- Job: presses one guitar string down in a capo, and brings the string back to its place after the player bends it.
- Datum: the middle line of the steel bar that carries the pad.
- Bar: 4.7 mm deep, 1.5 mm thick, almost straight. The pad is threaded on from its end and can be slid along it.
- Rubber strip, 1.5 mm square, glued to the bar's string-side edge. The pad rests on it, squeezes it slightly and needs it to yield.
- String: its top is 5 mm from the datum; 0.25 to 1.2 mm thick.
- Next pads: 7.6 mm away on both sides.
- No more than 8 mm along the string.
- Load: 8.8 N, or 33 N when overtightened. Wound strings scrape it.
- Six per capo: 120,000 a year.

The string must slide back by itself, so the face is hard and slippery: acetal, which also resists wound strings. At 120,000 a year a mould with several cavities is the clear choice.

The face has a hollow 5.6 mm wide and 0.6 mm deep. A bent string climbs its side and is led back to the middle. The pad is 7.3 mm wide, which leaves 0.3 mm to its neighbour, and 5.5 mm along the string.

The window through it is 1.7 mm wide for the bar, and 2.3 mm wide and 1.25 mm high for the rubber. The strip is squeezed by 0.25 mm, so the pad stays where the player slides it, and the extra width lets the rubber bulge. A 0.85 mm back closes the window behind the bar.

Two slides meet in the middle of the window, so it drafts 0.5 degrees toward both mouths. A 25 degree lead-in, 0.9 mm long, helps the pad over the rubber. Outer edges are rounded by 0.6 mm.

The model, in FreeCAD:

```python
"""String pad."""

import math

import FreeCAD as App
import Part
from FreeCAD import Vector

BAR_W = 4.7
PAD_W, PAD_H, PAD_L, PAD_EDGE = 7.3, 5.5, 8.8, 0.6
HOLLOW_W, HOLLOW_DEEP = 5.6, 0.6
PAD_BACK, WINDOW_H, WINDOW_DRAFT = 0.85, 1.7, 0.5
CUSHION_W = 1.5
SQUEEZE = 0.25
CUSHION_ROOM = 2.3  # the window widens so that the cushion can bulge
LEAD_L, LEAD_ANGLE = 0.9, 25  # lead-in at the window's mouths
PAD_FACE = PAD_L - HOLLOW_DEEP - PAD_BACK - BAR_W / 2  # from the bar's middle to the string
TOL = 1e-4


def pad_body():
    """A pad's outside; the bar's middle line runs through the origin, the string lies toward +y."""
    back = -BAR_W / 2 - PAD_BACK
    hollow_r = (HOLLOW_W ** 2 / 4 + HOLLOW_DEEP ** 2) / (2 * HOLLOW_DEEP)
    hollow = Part.makeCylinder(hollow_r, 2 * PAD_H, Vector(0, PAD_FACE + hollow_r, -PAD_H))
    pad = Part.makeBox(PAD_W, PAD_L, PAD_H, Vector(-PAD_W / 2, back, -PAD_H / 2)).cut(hollow)

    # the two upright edges where the hollow meets the front
    hollow_edges = [
        e for e in pad.Edges
        if abs(e.CenterOfMass.z) < TOL and abs(e.CenterOfMass.x) < PAD_W / 2 - TOL
    ]
    pad = pad.makeFillet(PAD_EDGE, hollow_edges)

    # all edges around the sides, the top and the bottom
    outer_edges = [
        e for e in pad.Edges
        if abs(e.CenterOfMass.x) > PAD_W / 2 - TOL or abs(e.CenterOfMass.z) > PAD_H / 2 - TOL
    ]
    return pad.makeFillet(PAD_EDGE, outer_edges)


def rectangle(x, y, width, height):
    """A rectangular wire across the x axis, centred on (x, y, 0)."""
    w, h = width / 2, height / 2
    return Part.makePolygon([
        Vector(x, y - w, -h),
        Vector(x, y + w, -h),
        Vector(x, y + w, h),
        Vector(x, y - w, h),
        Vector(x, y - w, -h),
    ])


def flared_slot(x, y0, y1, height, length, angle):
    """A rectangular slot from y0 to y1 that starts at x and widens on all sides toward +x."""
    width = y1 - y0
    middle = (y0 + y1) / 2
    flare = 2 * length * math.tan(math.radians(angle))
    start = rectangle(x, middle, width, height)
    end = rectangle(x + length, middle, width + flare, height + flare)
    return Part.makeLoft([start, end], True, True)


def pad_window():
    """Half of the window for bar and cushion, from the pad's middle to its +x side."""
    squeezed = CUSHION_W - SQUEEZE
    y0, y1 = BAR_W / 2, BAR_W / 2 + squeezed
    # the bar's slot runs on into the cushion's room
    bar = flared_slot(0, -BAR_W / 2, (y0 + y1) / 2, WINDOW_H, PAD_W / 2, WINDOW_DRAFT)
    room = flared_slot(0, y0, y1, CUSHION_ROOM, PAD_W / 2, WINDOW_DRAFT)
    lead = flared_slot(PAD_W / 2 - LEAD_L, y0, y1, CUSHION_ROOM, LEAD_L, LEAD_ANGLE)
    return bar.fuse(room).fuse(lead)


body, window = pad_body(), pad_window()

result = body.cut(window).cut(window.mirror(Vector(0, 0, 0), Vector(1, 0, 0)))
Part.show(result)
```
